A two-wheeled drive unit swivels under a parking vehicle, and this part joins its fork to the slewing ring. The ring's inner race, bore 143 mm, sits on the part's upper face and is held by six M10 screws on a 165 mm circle. Two fork cheeks, 20 mm thick and 76 mm wide, are welded underneath, their inner sides 43.3 mm from the axis. The part turns in a 194 mm bore. It carries 12 kN, and 3.2 kN of drive thrust at the floor, 212 mm below its underside. Motor leads with their plugs need two 40 mm passages, 48 mm either side of the axis, and a lead guide stands on top on two M5 screws, 8 mm to one side of the axis and 30 mm to the other, on the line from cheek to cheek. Stop lugs strike the underside up to 90 mm from the axis. For towing, an M8 screw must lock it every 30°; it enters from the side, 11.5 mm below the upper face. We need 240 a year.

Everything here is arranged round one axis, so it is a turned disc. S355 takes the welds of the cheeks; threads and holes follow after welding, when the heat can no longer pull them out of place. The ring's seat and the spigot are finish-turned then too, from 1 mm of stock left on top and round the spigot, because the welds bow the disc.

The disc is 190 mm across. That leaves 2 mm all round in the bore and still puts metal above the stop lugs. It is 18 mm thick, which gives the M10 screws full depth. A spigot 142.9 mm wide and 4 mm high centres the ring, so the screws only clamp.

The two 40 mm lead holes lie midway between the cheeks and clear of them. Their lower edges have a 2 mm chamfer, because the leads bend there. Twelve holes, 9 mm wide and 10 mm deep, stand round the rim for the lock screw. They are offset 15° from the M10 circle, so the two sets never meet.

The model, in build123d:

```python
"""Turntable. The holes in its rim take the lock screw, which holds a dead unit for towing: straight, across, or at each 30 degrees between."""

from build123d import *

TABLE_Z, TABLE_T, TABLE_D, LEAD_Y, LEAD_D = 212, 18, 190, 48, 40
MAST_SCREWS = [(-8, 0), (30, 0)]
RING_BORE = 143
RING_STEP = 5
INNER_PCD = 165
SADDLE_T, RING_SINK = 15, 2
RING_Z = TABLE_Z + TABLE_T - RING_STEP
SADDLE_TOP = RING_Z + RING_SINK
SADDLE_Z = SADDLE_TOP - SADDLE_T
LOCK_SKEW = 15
LOCK_HOLES = 12
LOCK_DEPTH = 10
LOCK_Z = (SADDLE_Z + RING_Z) / 2
PITCH = {3: 0.5, 4: 0.7, 5: 0.8, 6: 1, 8: 1.25, 10: 1.5, 12: 1.75, 16: 2}
CLEAR = {3: 3.4, 4: 4.5, 5: 5.5, 6: 6.6, 8: 9, 10: 11, 12: 13.5}
DOWN = (Align.CENTER, Align.CENTER, Align.MAX)
CUT = Mode.SUBTRACT
ALONG_X = Location(Plane.YZ)


def spots(points, z=0):
    return [Pos(x, y, z) for x, y in points]


def circle_of(pcd, count, start=0, z=0):
    return [Rot(0, 0, start + 360 * k / count) * Pos(pcd / 2, 0, z) for k in range(count)]


def outline(points, radius=0):
    """A polygon, its corners rounded."""
    turning = sum(a[0] * b[1] - a[1] * b[0] for a, b in zip(points, [*points[1:], points[0]]))
    with BuildSketch() as sketch:
        Polygon(*(points if turning > 0 else points[::-1]), align=None)
        if radius:
            fillet(sketch.vertices(), radius)
    return sketch.sketch


def drill(places, d, depth):
    with Locations(*places):
        Cylinder(d / 2, depth, align=DOWN, mode=CUT)


def tap_blind(places, d, depth):
    drill(places, d, depth)
    drill(places, round(d - PITCH[d], 1), depth + 3 * PITCH[d])


def turned(start, outside, bore=(), edge=0.5, mode=Mode.ADD):
    """A body of revolution about z. Outside and bore are steps (diameter, to z) from start; outer corners are chamfered by edge."""
    def stairs(steps):
        levels = [start, *(z for _, z in steps)]
        return [(d / 2, z) for (d, _), low, high in zip(steps, levels, levels[1:]) for z in (low, high)]
    corners = [Vector(p) for p in stairs(outside) + stairs(bore or [(0, outside[-1][1])])[::-1]]
    points = []
    for before, at, after in zip(corners[-1:] + corners, corners, corners[1:] + corners[:1]):
        a, b = at - before, after - at
        size = min(edge, 0.4 * a.length, 0.4 * b.length)
        points += [at - a.normalized() * size, at + b.normalized() * size] if size and at.X and a.cross(b).Z > 0 else [at]
    revolve(Plane.XZ * outline([(p.X, p.Y) for p in points]), Axis.Z, mode=mode)


with BuildPart() as part:
    turned(0, [(TABLE_D, TABLE_T), (RING_BORE - 0.1, TABLE_T + 4)], edge=1)
    drill(circle_of(INNER_PCD, 6, 0, TABLE_T), 10, TABLE_T)
    drill(circle_of(2 * LEAD_Y, 2, 90, TABLE_T + 4), LEAD_D, TABLE_T + 4)
    chamfer(part.edges().filter_by(GeomType.CIRCLE).filter_by(lambda e: abs(2 * e.radius - LEAD_D) < 0.1).group_by(Axis.Z)[0], 2)
    tap_blind(spots(MAST_SCREWS, TABLE_T + 4), 5, 11)
    drill([p * ALONG_X for p in circle_of(TABLE_D, LOCK_HOLES, LOCK_SKEW, LOCK_Z - TABLE_Z)], CLEAR[8], LOCK_DEPTH)

result = part.part
```
